At the top of each antenna mast a rod slides in and out to set the antenna's height. I need a piece that stays on the mast and locks the rod with one hex key.

The mast is a tube with a square-cut end, 25.4 mm outside and 19.4 inside. The rod is 19.05 mm in diameter and passes down into it. Rod, extension and antenna weigh up to 1.6 kg; at 3 g the rod must not slip under 47 N. When the rod is loosened for adjustment, the piece itself must not come off the mast or turn on it. It stands in sun, rain and spray drift. Four a year, two on each rover.

Two jobs that must not disturb each other get two screws. The collar is milled and bored from 6061-T6, 46 mm across and 26 high.

From below, a 25.6 mm bore goes 14 mm up and ends in a ledge that sits on the mast's end. An M6 set screw at half that depth holds the collar there, and stays tight while the rod is moved. Above the ledge the bore is 19.09 mm, a sliding fit on the rod.

A slit 1.6 mm wide runs out through an ear, 22 mm wide and reaching 38 mm from the axis. An M6 screw, 28 mm out, passes one half of the ear and threads into the other. The rod has only 0.04 mm of play, so the slit needs to close by little more than 0.1 mm before it grips. An M6 screw clamps with kilonewtons, far above what 47 N of slip needs.

CAD program (CadQuery, mm):

```python
"""Mast collar. A set screw holds it on the mast; its slit closes on the sliding antenna rod."""

import cadquery as cq

CLEAR = {3: 3.4, 4: 4.5, 5: 5.5, 6: 6.6, 8: 9, 10: 10.5, 12: 12.5}
SLIP = 0.04
MAST_D = 25.4
ROD_D = 19.05
COLLAR_D, COLLAR_H, COLLAR_GRIP, COLLAR_EAR, COLLAR_SCREW, COLLAR_SLIT = 46, 26, 14, (38, 22), 28, 1.6

FOOT_BORE = MAST_D + 0.2

reach, wide = COLLAR_EAR

ear = (
    cq.Workplane("XY")
    .box(reach, wide, COLLAR_H, centered=(False, True, False))
    .edges("|Z and >X")
    .fillet(3)
)
collar = (
    cq.Workplane("XY")
    .circle(COLLAR_D / 2)
    .extrude(COLLAR_H)
    .union(ear)
    .edges("|Z")
    .edges("<X")
    .fillet(5.5)
)

mast_bore = cq.Workplane("XY").circle(FOOT_BORE / 2).extrude(COLLAR_GRIP)
set_screw = cq.Workplane("YZ").center(0, COLLAR_GRIP / 2).circle(6 / 2).extrude(-COLLAR_D)
rod_bore = cq.Workplane("XY").circle((ROD_D + SLIP) / 2).extrude(COLLAR_H)
slit = cq.Workplane("XY").box(reach, COLLAR_SLIT, COLLAR_H, centered=(False, True, False))

screw_plane = cq.Workplane("XZ", origin=(COLLAR_SCREW, 0, COLLAR_H / 2))
screw_clearance = screw_plane.circle(CLEAR[6] / 2).extrude(wide)
screw_thread = screw_plane.circle(6 / 2).extrude(-wide)

result = (
    collar.cut(mast_bore)
    .cut(set_screw)
    .cut(rod_bore)
    .cut(slit)
    .cut(screw_clearance)
    .cut(screw_thread)
)
```
